Where a supply cable enters an actuator's gearbox, this part must seal (IP65) and keep pull, push and twist off the solder joints. Datum: inner face of the housing wall, on the hole's axis, outward positive; mm.

- Cable: 4.6 across, PUR jacket, two cores of 1.55. The cores turn sideways just inside the wall.
- Wall: 2 thick, hole 6.2.
- Inside the wall is a pocket 2 deep: a round seat of 7.2 and an oblong of 11.4 x 5.4. After assembly a fixed peg stands behind the oblong, at −2.
- Outside, a tube socket passes 3.7 from the hole's axis.
- It is drawn in from inside by its cable, by hand, without tools.
- Yearly need: 20,000.

A loose grommet would only grip the cable by friction, so this one is moulded onto the jacket in TPE. The jacket lies in it over 15.5 mm and ends just inside the hole.

The waist is 6.6 mm across in a 6.2 mm hole. Between hole and cable its wall of 1.0 mm is squeezed to 0.8, or 20%, which makes the seal.

Two ears, 11 x 5 mm and 2 thick, lie in the pocket and pass pull and twist into the housing. A barb 7.1 mm across snaps out beyond the wall and resists a push, as does the peg behind the ears. From the barb a tapered tail runs on to 16 mm and eases the cable's bend.

Inside, the core opening flares to 5.4 mm, so the two cores begin their turn without a sharp edge.

The part in CadQuery (millimetres):

```python
"""Cable grommet."""

import cadquery as cq

RING_Z = 6.5
ENTRY_D = 6.2
ENTRY_SEAT_D = 7.2
ENTRY_Z = 4.5
CABLE_D = 4.6
CORE_D = 1.55
JACKET_Z = 5
FLANGE_T, GROMMET_L, EARS_L, EARS_W, FLARE_D = 2, 16, 11, 5, 5.4


def turned(*profile):
    """Revolves (diameter, z) points about z."""
    return (
        cq.Workplane("XZ")
        .polyline([(d / 2, z) for d, z in profile])
        .close()
        .revolve(360, (0, 0, 0), (0, 1, 0))
    )


flange, waist, barb = ENTRY_SEAT_D - 0.2, ENTRY_D + 0.4, ENTRY_D + 0.9
wall, jacket = RING_Z - ENTRY_Z, JACKET_Z - ENTRY_Z

ears = (
    cq.Workplane("XY", origin=(0, 0, -FLANGE_T))
    .box(EARS_L, EARS_W, FLANGE_T, centered=(True, True, False))
    .edges("|Z")
    .fillet(1.5)
)
cable = (
    cq.Workplane("XY", origin=(0, 0, jacket))
    .circle(CABLE_D / 2)
    .extrude(GROMMET_L - jacket)
)
# the cores begin their bend in this flare
flare = turned((0, jacket), (2 * CORE_D, jacket), (FLARE_D, -FLANGE_T), (0, -FLANGE_T))

result = (
    turned(
        (0, -FLANGE_T),
        (flange, -FLANGE_T),
        (flange, 0),
        (waist, 0),
        (waist, wall),
        (barb, wall),
        (ENTRY_D - 0.2, GROMMET_L),
        (0, GROMMET_L),
    )
    .union(ears)
    .cut(cable)
    .cut(flare)
)
```
